The upper run of an energy chain has to slide along a support instead of sagging. The chain is 130 mm wide and 75 mm high, weighs up to 150 N per metre with its cables, and moves at up to 2 m/s. Three uprights carry the support, one in the middle and one 1,080 mm either side, each with two M5 threads in its top edge, 35 mm off the centreline. The next support begins 1,202 mm from the middle upright at one end; at the other the chain arrives from free air, up to 10 mm low. A machine plate passes 77 mm above the sliding surface. Indoors, dusty, 200 a year.

A chain on a flat strip would wander, and the strip would sag: 4 mm sheet 170 mm wide, taken as a simple beam, drops about 14 mm between uprights under 150 N/m. Folding up both edges by 30 mm cures both faults. The sag falls to about 0.3 mm, and the 162 mm inside leaves the chain 16 mm a side.

So it is a laser-cut and folded channel in 4 mm S235, 2,400 mm long, painted. The sides end well below the plate that passes overhead.

At the open end a lip 50 mm long bends down 15°. Its tip is about 13 mm below the sliding surface, so a low link rides up instead of butting the edge. The lip is 130 mm wide, which keeps its fold clear of the side bends.

Six M5 screws hold the tray. Their holes are countersunk, because any head standing proud would catch the crossbars.

The model, in build123d:

```python
"""Glide tray."""

import math
from build123d import *

CLEAR = {3: 3.4, 4: 4.5, 5: 5.5, 6: 6.6, 8: 9, 10: 11, 12: 13.5, 14: 15.5, 16: 17.5, 20: 22}
TRAY = (170, 2400, 30, 4)
TRAY_LIP = (130, 50, 15)
TRAY_BEARERS = (-1080, 0, 1080)
TRAY_HOLES = [(x, y) for x in (-35, 35) for y in TRAY_BEARERS]
CUT = Mode.SUBTRACT
FROM_Y = Rot(90, 0, 0)


def spots(frame, points, z=0):
    return [frame * Pos(x, y, z) for x, y in points]


def outline(points):
    """A face through corners (x, y) or rounded corners (x, y, radius)."""
    ends = []
    for k, p in enumerate(points):
        here, before, after = (Vector(*q[:2]) for q in (p, points[k - 1], points[(k + 1) % len(points)]))
        if len(p) == 2:
            ends.append((here, None, here))
            continue
        a, b = (before - here).normalized(), (after - here).normalized()
        half = math.acos(a.dot(b)) / 2
        ends.append((here + a * p[2] / math.tan(half), here + (a + b).normalized() * p[2] * (1 / math.sin(half) - 1), here + b * p[2] / math.tan(half)))
    edges = []
    for (start, middle, end), following in zip(ends, ends[1:] + ends[:1]):
        edges += [Edge.make_three_point_arc(start, middle, end)] if middle is not None else []
        edges += [Edge.make_line(end, following[0])] if (end - following[0]).length > 1e-6 else []
    face = Face(Wire(edges))
    return face if face.normal_at().Z > 0 else -face


class Outline(BaseSketchObject):
    def __init__(self, points, mode=Mode.ADD):
        super().__init__(outline(points), mode=mode)


class Turned(BasePartObject):
    """A profile of (radius, z) or (radius, z, fillet) revolved about z."""

    def __init__(self, profile, mode=Mode.ADD):
        super().__init__(Solid.revolve(outline(profile).rotate(Axis.X, 90), 360, Axis.Z), mode=mode)


class Drum(Turned):
    """A round or a tube from z0 to z1, with broken outer edges if edge is given."""

    def __init__(self, d, z0, z1, bore=0, edge=0, mode=Mode.ADD):
        rim = [(d / 2 - edge, z0), (d / 2, z0 + edge), (d / 2, z1 - edge), (d / 2 - edge, z1)] if edge else [(d / 2, z0), (d / 2, z1)]
        super().__init__([(bore / 2, z0), *rim, (bore / 2, z1)], mode)


class Drilled(Drum):
    def __init__(self, d, depth):
        super().__init__(d, -depth, 0, mode=CUT)


class Slab(BasePartObject):
    """A rectangle with round corners from z0 to z1, narrowing toward z1 by draft."""

    def __init__(self, x, y, z0, z1, r=0, draft=0, mode=Mode.ADD):
        face = outline([(sx * x / 2, sy * y / 2, r)[:3 if r else 2] for sx, sy in ((1, 1), (-1, 1), (-1, -1), (1, -1))]).translate((0, 0, z0))
        way = Vector(0, 0, z1 - z0)
        super().__init__(Solid.extrude_taper(face if z1 > z0 else -face, way, draft) if draft else Solid.extrude(face, way), mode=mode)


def clearance_holes(frame, points, thread, depth):
    with Locations(*spots(frame, points)):
        Drilled(CLEAR[thread], depth)


def up(z):
    return Pos(0, 0, z)


def channel(size, holes, screw=6):
    w, length, h, t = size
    with BuildPart() as sheet:
        with BuildSketch(Plane.XZ):
            Outline([(-w / 2, h), (-w / 2, 0, 2 * t), (w / 2, 0, 2 * t), (w / 2, h), (w / 2 - t, h), (w / 2 - t, t, t), (t - w / 2, t, t), (t - w / 2, h)])
        extrude(amount=length / 2, both=True)
        clearance_holes(up(t), holes, screw, t)
    return sheet.part


TRAY_SCREW = (5, 12, 11.2)  # ISO 10642: thread, length, head
ABOVE = (0, 0, 1)


def way(frame, local=ABOVE):
    return [round(v, 7) for v in (frame * Pos(local)).position - frame.position]


(_, length, _, t), (wide, lip, angle), (d, _, head) = TRAY, TRAY_LIP, TRAY_SCREW
with BuildPart() as tray:
    add(channel(TRAY, TRAY_HOLES, d))
    root = Pos(0, -length / 2 - 2 * t, -t)  # the axis of the lip's bend
    with Locations((0, -length / 2 - t)):
        Slab(wide, 2 * t, 0, t)
    with BuildSketch(Plane(root * FROM_Y)) as section:
        with Locations((0, 1.5 * t)):
            Rectangle(wide, t)
    revolve(section.sketch, Axis(root.position, (1, 0, 0)), angle)
    with Locations(root * Rot(angle, 0, 0) * Pos(0, -lip / 2)):
        Slab(wide, lip, t, 2 * t)
    with Locations(*spots(up(t), TRAY_HOLES)):
        Turned([(0, 0), (0, -head / 2), (head / 2, 0)], CUT)

result = tray.part
```
